A robot's depth camera should disappear behind a dark window and still see properly. The window is glued into a recess 195.4 x 35.4 mm with fully round ends, 2 mm deep, and should finish flush. The camera's three eyes lie on the long centreline, at 42 mm on one side of the middle and at 16 and 42 mm on the other. They sit up to 3 mm behind the back of the window, and each needs a clear cone of 90 degrees. It gets wiped with ordinary cleaner. 200 a year.

Dark sheet hides the camera but would dim its eyes. So the window is smoked acrylic with a hole in front of each eye, and each hole takes a clear pane.

The holes are 12 mm. From an eye 3 mm behind a 2 mm window, 6 mm of radius over 5 mm of depth opens about 50 degrees to each side, a cone of 100. A 9 mm hole would give only 84. Between the two closest eyes, 26 mm apart, 14 mm of dark sheet remain.

The outline is 195 x 35 mm with round ends, which leaves 0.2 mm a side in the recess. The thickness is 2 mm, so the face comes flush. All of it is flat profile, so one laser cut makes the outline and the holes without tooling. The cut leaves stress in the edges, though, and glue or a cleaner with alcohol would craze them. So each piece is annealed before it is glued: two hours at 80 °C, then slow cooling in the oven.

CAD program (FreeCAD, mm):

```python
"""Camera window."""

import FreeCAD as App
import Part
from FreeCAD import Vector

DEPTH_WINDOW = (195, 35)
WINDOW_T = 2
CAMERA_EYES, APERTURE = (-42, 16, 42), 12


def rod(d, start, way, length):
    return Part.makeCylinder(d / 2, length, Vector(*start), Vector(*way))


def drill(part, d, places, way=(0, 0, 1), depth=20):
    """Holes in the part, from each place along one way."""
    return part.cut([rod(d, (*p, -1)[:3], way, depth) for p in places])


length, width = DEPTH_WINDOW
r = width / 2
x = length / 2 - r
outline = Part.Wire([
    Part.LineSegment(Vector(-x, -r, 0), Vector(x, -r, 0)).toShape(),
    Part.Arc(Vector(x, -r, 0), Vector(x + r, 0, 0), Vector(x, r, 0)).toShape(),
    Part.LineSegment(Vector(x, r, 0), Vector(-x, r, 0)).toShape(),
    Part.Arc(Vector(-x, r, 0), Vector(-x - r, 0, 0), Vector(-x, -r, 0)).toShape(),
])
window = Part.Face(outline).extrude(Vector(0, 0, WINDOW_T))
window = drill(window, APERTURE, [(x, 0) for x in CAMERA_EYES])

result = window
Part.show(result)
```
